A machine's drives, supplies and switchgear go on one panel that is wired on the bench and then put into its cabinet from behind, through an opening 444 mm wide. It rests on four M6 bosses, 410 apart across and 710 apart in height.

Units, width x height in mm:
- six motor drives 53 x 130
- controller 150 x 90
- safety relay 45 x 100
- two supplies 60 x 200, one 40 x 125
- two contactors 45 x 80
- breakers 85 high: one 36 wide, three 18
- terminal strip 200 x 45

Each hangs on two M4 screws on its centre line, 12 mm further apart than its height. A circuit board, 132 x 80, stands on five M3 pillars with 5 mm studs. Together they weigh about 10 kg. Metal cases must be earthed through the panel. The drives need air between them. Sixty a year.

The opening allows 444 mm, so the panel is 440 wide; at 740 high it reaches 15 mm past the bosses at each end. Four 7 mm holes take the M6 screws.

Screws have to be driven from the front with no nuts behind, so the plate must hold threads. In 6 mm of 6061 an M4 has over eight turns. Thin steel sheet would need 36 press nuts for the units alone. The aluminium stays bare, because paint or anodising would insulate the cases from earth. The panel's four screws can't be trusted to earth it, because the cabinet's bosses are painted. So it has an earth point of its own: an M6 thread, 150 mm left of the middle and 65 mm above the lower edge, for an earth lug on a toothed washer. A wire as thick as the mains lead's earth core joins the lug to the terminal strip's earth bar.

The six drives stand in a row at the top on a 66 mm pitch, which leaves 13 mm of air between them. Controller, board and relay come next, then supplies, contactors and main breaker. The small breakers and the terminal strip are at the bottom. The blank is laser cut with its four 7 mm holes. The thread holes are too small to laser cleanly in 6 mm plate, so they are drilled and tapped: 36 M4, drilled 3.3 mm, for the units, five M3, drilled 2.5 mm, for the board's pillars, and the one M6, drilled 5 mm, for the earth lug.

CAD program (CadQuery, mm):

```python
"""Backplate, seen from the side that carries the units: x from its middle, y up from the floor under the cabinet, z from its rear face.
Threaded holes are drawn at the thread's full diameter."""

import cadquery as cq


def both(v):
    return -v, v


def row(count, pitch, middle=0):
    return [middle + (k - (count - 1) / 2) * pitch for k in range(count)]


def grid(xs, ys):
    return [(x, y) for x in xs for y in ys]


def around(centres, pattern):
    return [(x + u, y + v) for x, y in centres for u, v in pattern]


BACKPLATE = (440, 740)
BACKPLATE_Y = 520
BACKPLATE_T = 6
BACKPLATE_STUDS = grid(both(205), row(2, 710, BACKPLATE_Y))
BOARD_AT = (36, 600)
BOARD_HOLES = grid(both(61), both(35)) + [(11, -31)]
EARTH_AT = (-150, 215)  # M6 for the earth lug, left of the terminal strip
DEVICES = {  # width, height, depth and places on the backplate
    "Stepper drive": (53, 130, 97, grid(row(6, 66), [775])),
    "Controller": (150, 90, 75, [(-125, 600)]),
    "Safety relay": (45, 100, 110, [(150, 600)]),
    "Drive supply": (60, 200, 115, [(-170, 400), (-95, 400)]),
    "Control supply": (40, 125, 110, [(-10, 400)]),
    "Contactor": (45, 80, 90, [(45, 400), (100, 400)]),
    "Breaker": (36, 85, 70, [(150, 400)]),
    "Control breaker": (18, 85, 70, [(140, 265)]),
    "Drive breaker": (18, 85, 70, [(160, 265), (180, 265)]),
    "Terminal strip": (200, 45, 45, [(0, 215)]),
}


def device_holes(name):
    _, h, _, places = DEVICES[name]
    return around(places, grid([0], both(h / 2 + 6)))


result = (
    cq.Workplane("XY")
    .moveTo(0, BACKPLATE_Y)
    .rect(*BACKPLATE)
    .extrude(BACKPLATE_T)
    .edges("|Z")
    .fillet(4)
    .faces(">Z")
    .workplane(origin=(0, 0, 0))
    .pushPoints(BACKPLATE_STUDS)
    .hole(7)
    .pushPoints([hole for name in DEVICES for hole in device_holes(name)])
    .hole(4)
    .pushPoints(around([BOARD_AT], BOARD_HOLES))
    .hole(3)
    .pushPoints([EARTH_AT])
    .hole(6)
)
```
